- Purpose: carry a hinge's torque into the thin rear edge of an oven lid.
- The lid there is 0.91 mm steel: an upright rear wall with a flange turned inward at its foot.
- Datum: the inside corner of wall and flange, at the hinge's centre. Free room is 37 up the wall and 19 in along the flange.
- The hinge bolts on from outside with two M4 screws, 25 apart and 11.6 above the datum. They need threads inside.
- The angle itself is spot-welded into the lid before the hinge goes on.
- Load: 9 N m when someone pushes the open lid against its stop.
- Warm, dry air. Each oven has two, so 4,000 a year.

Over 140 mm of length, the lid's wall alone has a modulus of 140 x 0.91² / 6 = 19 mm³. At 9 N m that means about 470 MPa, so it would fold.

An angle of 2.66 mm S235, spot-welded into the corner, loads both wall and flange. A push against the stop tips its upright leg away from the wall, so some of the welds must sit near the top of that leg. With the two holes taken out, its 140 mm leg has 152 mm³, or 59 MPa if the whole length works. Yield is 235, which leaves room for the load to crowd toward the screws.

The upright leg is 36 and the foot 18, each 1 mm inside the room available.

It is laser-cut and bent once. The 5.4 holes for the clinch nuts start only 3.6 mm above the bend, where folding would pull them out of round, so they are drilled afterwards.

CAD program (CadQuery, mm):

```python
"""Hinge angle."""

import cadquery as cq

SHEET = 0.91
CLINCH_M4 = 5.4
HINGE_PITCH = 25
ANGLE_L, ANGLE_H, ANGLE_FOOT, ANGLE_T, ANGLE_HOLE_Z = 140, 36, 18, 2.66, HINGE_PITCH / 2 - SHEET

angle = (
    cq.Workplane("YZ")
    .polyline([
        (-ANGLE_FOOT, 0),
        (0, 0),
        (0, ANGLE_H),
        (-ANGLE_T, ANGLE_H),
        (-ANGLE_T, ANGLE_T),
        (-ANGLE_FOOT, ANGLE_T),
    ])
    .close()
    .extrude(ANGLE_L / 2, both=True)
)
angle = angle.edges(cq.selectors.NearestToPointSelector((0, -ANGLE_T, ANGLE_T))).fillet(ANGLE_T)
angle = angle.edges(cq.selectors.NearestToPointSelector((0, 0, 0))).fillet(2 * ANGLE_T)

angle = (
    angle.copyWorkplane(cq.Workplane("XZ", origin=(0, -ANGLE_FOOT, ANGLE_HOLE_Z)))
    .pushPoints([(-HINGE_PITCH / 2, 0), (HINGE_PITCH / 2, 0)])
    .hole(CLINCH_M4)
)

result = angle
```
